- Inboard half of a toy robot's left shin and foot; holds the knee, a drive unit and two rollers.
- Datum: the floor under the knee, in the leg's middle plane, where the outboard half meets it with five 2.6 mm screw bosses.
- Bosses (behind/up): −21/53, 18/57, −68/13.5, 0/41, 45/25. The last two also pass through a 2 mm drive plate centred on the plane.
- Knee: 100 mm up, on a thigh post of about 8.7 mm; the thigh leaves 16.4 mm inboard.
- Link: 18 mm wide, on a 3 × 28 mm pin 21 mm behind the knee.
- Tyres: 30 mm, axle 20 behind/15 up, outer face 24.3 mm from the plane.
- Rollers: 12 × 16 mm on 3 × 32 mm pins, at −56/6 and 46/6.4.
- Motor: 20 mm, part of the drive unit, at −27/21; its terminals reach 27 mm inboard, and its two 1 mm wires climb past the knee into the thigh.
- Ankle cap: 27.6 mm, with a 6.6 mm peg, at 0/41.
- Loads: 70 N on the foot, which puts 167 N on this end of the link pin.
- 100,000 a year; no sliding cores.

The foot's load passes through several pivots, so I mould their seats into one ABS shell with 2 mm walls, and the two halves trap every pin.

At the top a tongue 16 mm deep enters the thigh with 0.4 mm to spare. A 9 mm bore runs through its side wall for the knee's post, and a ring thickens the wall to 5 mm there. The link's pin lies 4.75 mm deep in its seat: 167 N / (3 × 4.75 mm) = 12 MPa, which ABS bears.

Link, tyres and rollers reach through slots; the link's runs on to 13.8 mm ahead of the knee, to let the motor's wires out. Core and cavity meet in these, so their sides lean 4° and the mould needs no slide.

Five posts carry the screws' wells, so all the heads are on the inboard side. The two at the drive plate stop 1 mm short of the middle plane, which leaves half the plate's thickness and clamps it as the boot closes. The ankle cap plugs the well of the screw at 0/41.

The part in CadQuery (millimetres):

```python
"""Left boot inner."""

import math
import cadquery as cq

KNEE_Z = 100
ANKLE_Z = 41
LINK_Y = 21  # the link lies this far behind hip and knee
WALL = 2
DRAFT, PIN_DRAFT, CORE_DRAFT = 1, 0.7, 0.55
PLAY = 0.25  # between moulded pieces that move
BOND = 0.08  # bond line
LEAD_IN = 0.4
COVE = 0.9  # inside corners between walls
SHUT_OFF = 4
CLEAR_D = 2.9
BOSS_D, BOSS_TIP, POST_D, WELL_D, WELL_FLOOR = 5.4, 1, 8.4, 5.6, 1.8
PIVOT_BORE = 9  # runs on a post
CAP_PEG_D, CAP_PEG_L = 6.6, 3.5
ROUND = [(-1, 0), (-0.99, 0.28), (-0.78, 0.78), (-0.28, 1), (0.28, 1), (0.78, 0.78), (0.99, 0.28), (1, 0)]
FULL = [(-1, 0), (-0.985, 0.33), (-0.86, 0.86), (-0.33, 1), (0.33, 1), (0.86, 0.86), (0.985, 0.33), (1, 0)]
BOXY = [(-1, 0), (-0.98, 0.35), (-0.955, 0.7), (-0.92, 0.95), (-0.7, 1), (0, 1), (0.7, 1), (0.92, 0.95), (0.955, 0.7), (0.98, 0.35), (1, 0)]
STEEL_D = 3
LINK_W = 18
LINK_PIN_L = 28
SHIN_ROWS = [(34, -29.5, 20, -18, 18), (67, -33, 34, -30, 30), (86.8, -29, 28, -21.5, 21.5)]
SHIN_SHAPE = [(-1, 0), (-0.98, 0.3), (-0.92, 0.6), (-0.88, 0.66), (-0.2, 0.98), (-0.1, 1), (0, 1), (0.1, 0.98), (0.82, 0.62), (0.88, 0.55), (0.97, 0.25), (1, 0)]
GREAVE_ROWS = [(43, -30, -20, -5, 5), (48, -34, -14, -12, 12), (60, -37.5, -10, -18.5, 18.5), (76, -38, -10, -21, 21), (86, -33.5, -12, -19.5, 19.5)]
SOLE_Z = 2
SOLE_ROWS = [(SOLE_Z, -76, 54, -30, 30), (6, -79, 57, -33, 33), (14, -79.5, 57, -33.3, 33.3)]
SOLE_SHAPE = [(-1, 0), (-0.99, 0.3), (-0.94, 0.66), (-0.9, 0.76), (-0.72, 0.97), (-0.64, 1), (0, 1), (0.6, 1), (0.86, 0.85), (0.96, 0.6), (0.993, 0.25), (1, 0)]
FOOT_ROWS = [(8, -75.5, 54.5, -31, 31), (24, -71, 53, -30.5, 30.5), (34, -58, 50, -28.5, 28.5), (43, -39, 45, -24, 24)]
FOOT_SHAPE = [(-1, 0), (-0.99, 0.3), (-0.93, 0.72), (-0.9, 0.8), (-0.6, 0.98), (-0.5, 1), (0, 1), (0.6, 1), (0.88, 0.82), (0.93, 0.7), (0.99, 0.3), (1, 0)]
HEEL_ROWS = [(7, 12, 55.5, -26, 26), (36, 12, 54.5, -25, 25), (55, 12, 38, -17, 17)]
TOE_ROWS = [(7, -76, -55, -16, 16), (12, -80, -55, -19.5, 19.5), (17.5, -82, -55, -25, 25), (22, -77, -55, -21, 21), (25.5, -72, -55, -11, 11)]
STRAP_OUTLINE, STRAP_RISE = [(-90, 25), (-68, 24.5), (-55, 12), (-22, 12), (-57, 33.5), (-90, 34.5)], 1.1
ANKLE_BARREL = [(15.5, -4), (15, 22), (13.8, 31)]
TONGUE_R, TONGUE_X, TONGUE_TOP, TONGUE_ROUND = 26, 16, 15, 14
TONGUE_EDGE = COVE + WALL  # the tongue's edge is rounded, so that its slot leaves the thigh a wall
INSTEP_BLOCK = ([(-33, 39), (-22, 39), (-22, 50), (-32, 50)], 8)  # outline and half width
BOOT_SCREWS = [(-21, 53), (18, 57), (-68, 13.5)]
LUG_SCREWS = [(0, ANKLE_Z), (45, 25)]  # these also clamp the gear case
ROLLER_D, ROLLER_W, ROLLER_PIN_L, ROLLERS = 12, 16, 32, [(-56, 6), (46, 6.4)]  # the heel roller stands clear of the floor and only stops it tipping
AXLE_Y = 20
WHEEL_W = 7
WHEEL_X = 17.3
CASE_PLATE = 2


def slope(angle):
    return math.tan(math.radians(angle))


def rect(y0, y1, z0, z1):
    return [(y0, z0), (y1, z0), (y1, z1), (y0, z1)]


def smooth(rows, count):
    """Rows at even steps, on curves that pass through the given ones and never overshoot them."""
    steps = [math.hypot(b[0] - a[0], max(abs(v - u) for u, v in zip(a[1:], b[1:]))) for a, b in zip(rows, rows[1:])]
    rates = [[(v - u) / h for u, v in zip(a, b)] for a, b, h in zip(rows, rows[1:], steps)]
    leans = [rates[0], *([2 * p * q / (p + q) if p * q > 0 else 0 for p, q in zip(a, b)] for a, b in zip(rates, rates[1:])), rates[-1]]
    run, out = [sum(steps[:k]) for k in range(len(steps) + 1)], []
    for i in range(count):
        s = i * run[-1] / (count - 1)
        k = min(sum(r <= s for r in run), len(steps)) - 1
        t, h = (s - run[k]) / steps[k], steps[k]
        out.append([(1 + 2 * t) * (1 - t) ** 2 * a + t * (1 - t) ** 2 * h * p + t * t * (3 - 2 * t) * b + t * t * (t - 1) * h * q
                    for a, b, p, q in zip(rows[k], rows[k + 1], leans[k], leans[k + 1])])
    return out


def shrunk(rows, inset):
    """The rows of a body that lies inset inside theirs on all sides."""
    moved, ways = [], (-1, 1, 1)
    for k, row in enumerate(rows):
        before, after = rows[max(k - 1, 0)], rows[min(k + 1, len(rows) - 1)]
        grow = [way * (v - u) / (after[0] - before[0]) for way, u, v in zip(ways, before[1:], after[1:])]
        mean = sum(grow) / 3
        shift = inset * mean / math.hypot(1, mean)
        moved.append([row[0] + shift, *(v + way * (g * shift - inset * math.hypot(1, g)) for v, way, g in zip(row[1:], ways, grow))])
    ends, caps = (rows[0][0] + inset, rows[-1][0] - inset), []
    for t in ends:
        k = min(max(sum(r[0] <= t for r in moved), 1), len(moved) - 1)
        a, b = moved[k - 1], moved[k]
        caps.append([u + (v - u) * (t - a[0]) / (b[0] - a[0]) for u, v in zip(a, b)])
    return [caps[0], *(r for r in moved[1:-1] if ends[0] + 0.3 < r[0] < ends[1] - 0.3), caps[1]]


def bspline(poles):
    """The cubic B-spline with these poles and even knots, drawn through its points at the knots."""
    spans = len(poles) - 3
    knots = [0] * 3 + list(range(spans + 1)) + [spans] * 3
    points = []
    for u in range(spans + 1):
        k = min(u, spans - 1)
        near = poles[k:k + 4]
        for r in (1, 2, 3):
            for j in range(3, r - 1, -1):
                a = (u - knots[j + k]) / (knots[j + k + 4 - r] - knots[j + k])
                near[j] = near[j - 1] * (1 - a) + near[j] * a
        points.append(near[3])
    tangents = [(poles[1] - poles[0]) * 3, (poles[-1] - poles[-2]) * 3]
    return cq.Edge.makeSpline(points, tangents=tangents, parameters=[float(u) for u in range(spans + 1)], scale=False)


def form(rows, shape, inset=0.0, facets=True, past=1.0, count=16):
    """Half of a sculpted body, lofted through rows (height, from, to, depth on the minus side, depth on the plus side).
    It reaches a little past the parting, and its ends lean by the draft."""
    rows = [(*r[:3], r[4]) for r in rows]
    if not facets:
        rows = smooth(rows, 40)
    if inset:
        rows = shrunk(rows, inset)
    sections = []
    for t, a0, a1, depth in rows if facets else smooth(rows, count):
        poles = [cq.Vector((a0 + a1) / 2 + a * (a1 - a0) / 2, b * depth) for a, b in shape]
        for end, near in ((0, 1), (-1, -2)):
            poles[end] += (poles[end] - poles[near]) * ((past + abs(inset) / 4) / poles[near].y)
        lean = slope(DRAFT) * (1 - 2 * (t - rows[0][0]) / (rows[-1][0] - rows[0][0]))
        points = [cq.Vector(p.y, p.x, t + lean * p.y) for p in poles]
        sections.append(cq.Wire.assembleEdges([bspline(points), cq.Edge.makeLine(points[-1], points[0])]))
    return cq.Workplane(obj=cq.Solid.makeLoft(sections, facets))


def outline(corners, grow=0.0):
    """A closed outline through corners (x, y) or (x, y, radius), moved outward by grow."""
    points = [cq.Vector(c[0], c[1]) for c in corners]
    turning = math.copysign(1, sum(a.cross(b).z for a, b in zip(points, points[1:] + points[:1])))
    marks = []
    for k, corner in enumerate(corners):
        u, v = (points[k] - points[k - 1]).normalized(), (points[(k + 1) % len(points)] - points[k]).normalized()
        tip = points[k] + cq.Vector(u.y + v.y, -u.x - v.x) * (turning * grow / (1 + u.dot(v)))
        bend = math.atan2(u.cross(v).z, u.dot(v))
        r = max(corner[2] + grow * turning * math.copysign(1, bend), 0.2) if corner[2:] else 0
        lead = r * abs(math.tan(bend / 2))
        marks.append((tip - u * lead, tip + (v - u).normalized() * (r / math.cos(bend / 2) - r), tip + v * lead) if r else (tip,))
    edges = []
    for mark, following in zip(marks, marks[1:] + marks[:1]):
        if len(mark) > 1:
            edges.append(cq.Edge.makeThreePointArc(*mark))
        edges.append(cq.Edge.makeLine(mark[-1], following[0]))
    return cq.Wire.assembleEdges(edges)


def prism(corners, start, end, draft=DRAFT, grow=0.0):
    """An outline in y and z, extruded along x; it narrows on its way by the draft."""
    narrow = abs(end - start) * slope(draft)
    wires = [outline(corners, g).moved(cq.Location(cq.Plane.named("YZ", (x, 0, 0)))) for x, g in ((start, grow), (end, grow - narrow))]
    return cq.Workplane(obj=cq.Solid.makeLoft(wires, True))


def turned(profile, at):
    """A profile of (radius, height) revolved about the line along x through a point, and closed to that axis."""
    points = [(0, profile[0][1]), *profile, (0, profile[-1][1])]
    return cq.Workplane("XY", origin=at).polyline([(h, r) for r, h in points]).close().revolve(360, (0, 0, 0), (1, 0, 0))


def peg(d, start, end, at, draft=PIN_DRAFT):
    """A round of diameter d at start that narrows toward end by the draft."""
    return turned([(d / 2, start), (d / 2 - abs(end - start) * slope(draft), end)], at)


def bore(d, start, end, at, draft=0.0):
    """A hole from start to end, with a lead-in at its mouth."""
    way, r = math.copysign(1, end - start), d / 2
    return turned([(r + LEAD_IN + 0.1, start - way * 0.1), (r, start + way * LEAD_IN), (r - abs(end - start) * slope(draft), end)], at)


def reach(body, at):
    """How far it is from a point on the parting to the far face of a body."""
    line = cq.Edge.makeLine(cq.Vector(*at), cq.Vector(*at) + cq.Vector(60, 0, 0))
    return max(v.X for v in line.intersect(body.val()).Vertices())


def post(at):
    """The outside of a screw well, or of a pivot."""
    return peg(POST_D, 0, 70, at, -PIN_DRAFT)


def pin_seat(d, start, end, at):
    """A drafted hole that has the diameter d at its far end."""
    return bore(d + 2 * abs(end - start) * slope(CORE_DRAFT), start, end, at, CORE_DRAFT)


def well(at):
    """The way of a screw from outside: room for its head, its clearance hole, and the seat of the boss's tip."""
    head = BOSS_TIP + WELL_FLOOR
    return turned([(BOSS_D / 2 + 0.3, -0.2), (BOSS_D / 2 + 0.08, BOSS_TIP), (CLEAR_D / 2, BOSS_TIP),
                   (CLEAR_D / 2, head), (WELL_D / 2, head), (WELL_D / 2 + 70 * slope(PIN_DRAFT), 72)], at)


def cap_seat(at, face):
    """For a cap's peg."""
    r = CAP_PEG_D / 2 + BOND
    return turned([(r + LEAD_IN, face + 0.1), (r, face - LEAD_IN), (r - 0.05, face - CAP_PEG_L - 0.5)], at)


def boot_body(inset=0.0):
    """The half toward +x; the other is its mirror image."""
    top = KNEE_Z + TONGUE_TOP
    tongue = [(-TONGUE_R, 78), (TONGUE_R, 78), (TONGUE_R, top, TONGUE_ROUND), (-TONGUE_R, top, TONGUE_ROUND)]
    body = form(FOOT_ROWS, FOOT_SHAPE, inset)
    if not inset:
        body = body.union(form(FOOT_ROWS, FOOT_SHAPE, -STRAP_RISE).intersect(prism(STRAP_OUTLINE, -3, 40)))
    body = (
        body.union(form(SOLE_ROWS, SOLE_SHAPE, inset, past=1.6))
        .union(form(TOE_ROWS, FULL, inset, past=2.2))
        .union(form(HEEL_ROWS, BOXY, inset, past=1.9))
        .union(form(SHIN_ROWS, SHIN_SHAPE, inset, past=2.5))
        .union(form(GREAVE_ROWS, ROUND, inset, facets=False, past=2.8, count=10))
    )
    barrel = turned([(r - inset, x - inset) for r, x in ANKLE_BARREL], (0, 0, ANKLE_Z))
    if inset:
        barrel = barrel.faces(">X").edges().fillet(COVE)
    body = body.union(barrel)
    if not inset:
        body = body.union(prism(INSTEP_BLOCK[0], -0.5, INSTEP_BLOCK[1]))
    tongue = prism(tongue, -0.7 - inset, TONGUE_X - inset, DRAFT, -inset)
    return body.union(tongue.faces(">X").edges().fillet(TONGUE_EDGE - inset))


def slot(corners, depth):
    return prism(corners, depth, -1, -SHUT_OFF)


# the knee's bearing, the seats of the link's and the rollers' pins
knee, link = (0, 0, KNEE_Z), (0, LINK_Y, KNEE_Z)
rollers = [(0, y, z) for y, z in ROLLERS]
cheek, hub = LINK_W / 2 + PLAY, ROLLER_W / 2 + PLAY
bearing = PIVOT_BORE + 3.4
inside = boot_body(WALL)
room = inside.cut(peg(bearing, TONGUE_X - 5, TONGUE_X, knee, -DRAFT)).cut(peg(STEEL_D + 4, cheek, TONGUE_X, link, -DRAFT))
for p in rollers:
    room = room.cut(peg(STEEL_D + 3.4, hub, 40, p, -PIN_DRAFT))
room = room.edges(cq.selectors.NearestToPointSelector((TONGUE_X - WALL, 0, KNEE_Z))).fillet(COVE)

# the plain screws, and the two that also clamp the gear case's lugs
plain = [(0, y, z) for y, z in BOOT_SCREWS]
lugs = [(CASE_PLATE / 2, y, z) for y, z in LUG_SCREWS]
for p in plain + lugs:
    room = room.cut(post(p))

# a half shell: the skin less its room, cut off at the parting
half = boot_body().cut(room).cut(cq.Workplane("YZ").rect(600, 600).extrude(-90))

slots = [
    slot(rect(-13.8, 35, KNEE_Z + 6.2, KNEE_Z + 25), cheek),
    slot(rect(LINK_Y - 6.8, 35, KNEE_Z - 6.3, KNEE_Z + 20), cheek),
    slot(rect(AXLE_Y - 22.5, AXLE_Y + 12.5, -2, SOLE_Z + WALL + 0.6), WHEEL_X + WHEEL_W + 1),
    *(slot(rect(y - ROLLER_D / 2 - 0.5, y + ROLLER_D / 2 + 0.5, -2, SOLE_Z + WALL + 0.8), hub) for y, _ in ROLLERS),
]
holes = [
    bore(PIVOT_BORE, TONGUE_X, TONGUE_X - 6, knee, PIN_DRAFT),
    pin_seat(STEEL_D + 0.05, cheek, LINK_PIN_L / 2 + 0.3, link),
    *(pin_seat(STEEL_D + 0.05, hub, ROLLER_PIN_L / 2 + 0.3, p) for p in rollers),
    *(peg(STEEL_D - 0.4, hub, reach(inside, p) - 1, p) for p in rollers),
    *(well(p) for p in plain + lugs),
    cap_seat(lugs[0], ANKLE_BARREL[-1][1] - CASE_PLATE / 2),
]
for tool in slots + holes:
    half = half.cut(tool)

result = half.mirror("YZ")
```
